A sputter coater's cathode hangs on a polished steel stem, 24.94 mm in diameter, that slides vertically through the chamber's lid. Design the piece that locks the stem at any height by hand tool. It stands on the lid's flat top, the datum, round the stem; the lid offers four M3 threads, 8 mm deep, on a 38 mm circle at 45 degrees to the front. The atmosphere pushes the stem down with 50 N and the cathode weighs about 10 N more. A cap on the stem, 35 mm across, must come to rest on this piece 10 mm above the lid, which sets the lowest position. Brass pads, 2.4 x 3 mm, are at hand to protect the polish. Nothing may reach beyond 40 mm from the axis. 200 a year.

A split clamp would do, but needs a slot and would pull the stem to one side. I use a solid ring with four radial M3 screws at 90 degrees, each pressing a brass pad on the stem. With friction of 0.15, holding 60 N takes 400 N in all, 100 N a screw, which an M3 gives with light tightening.

The ring is turned from 6061 bar, 50 mm across and 10 mm high, the height at which the cap must land. Its 25.2 mm bore leaves the guiding to the lid. At 50 mm outside, a 10 mm screw behind a 3 mm pad keeps the underside of its head about 0.5 mm clear of the ring, so it can still be tightened.

Four countersunk screws hold the ring to the lid, midway between the clamp screws. The cap overlaps their heads, so these must lie flush. All holes are drilled in one box jig.

CAD program (FreeCAD, mm):

```python
"""Collar."""

import math
import FreeCAD as App
import Part
from FreeCAD import Vector

STEM_D = 25
STEM_R = STEM_D / 2 - 0.03  # a sliding fit in the lid
COLLAR_D, COLLAR_H, COLLAR_PCD = 50, 10, 38
CLEAR = {3: 3.4, 4: 4.5, 5: 5.5, 6: 6.6}
SUNK_HEAD = 6.72
Z = Vector(0, 0, 1)


def around(diameter, count, start=0):
    """Points evenly spaced on a circle."""
    angles = [math.radians(start + k * 360 / count) for k in range(count)]
    return [(diameter / 2 * math.cos(a), diameter / 2 * math.sin(a)) for a in angles]


COLLAR_SCREWS = around(COLLAR_PCD, 4, 45)


def countersunk(places, z, across=SUNK_HEAD):
    """For M3 screws, flush with the face at z."""
    tools = []
    for x, y in places:
        tools.append(Part.makeCylinder(CLEAR[3] / 2, z + 2, Vector(x, y, -1)))
        # a 90 degree countersink is as deep as its radius
        tools.append(Part.makeCone(0, across / 2, across / 2, Vector(x, y, z - across / 2)))
    return tools


def radial(angle, radius, z):
    """The point on a cylinder about z, and the direction outward."""
    a = math.radians(angle)
    out = Vector(math.cos(a), math.sin(a), 0)
    return out * radius + Z * z, out


def tube(outside, bore, length, edge=0):
    part = Part.makeCylinder(outside / 2, length).cut(Part.makeCylinder(bore / 2, length))
    if edge:
        part = part.makeChamfer(edge, [e for e in part.Edges if isinstance(e.Curve, Part.Circle)])
    return part


COLLAR_LOCKS = [radial(a, STEM_R, COLLAR_H / 2) for a in (0, 90, 180, 270)]  # where the pads bear on the stem

part = tube(COLLAR_D, STEM_D + 0.2, COLLAR_H, 0.5)
part = part.cut(countersunk(COLLAR_SCREWS, COLLAR_H))
for seat, out in COLLAR_LOCKS:
    start = seat + out * (COLLAR_D / 2 - STEM_R)
    part = part.cut(Part.makeCylinder(3 / 2, COLLAR_D / 3, start, out * -1))

result = part
Part.show(result)
```
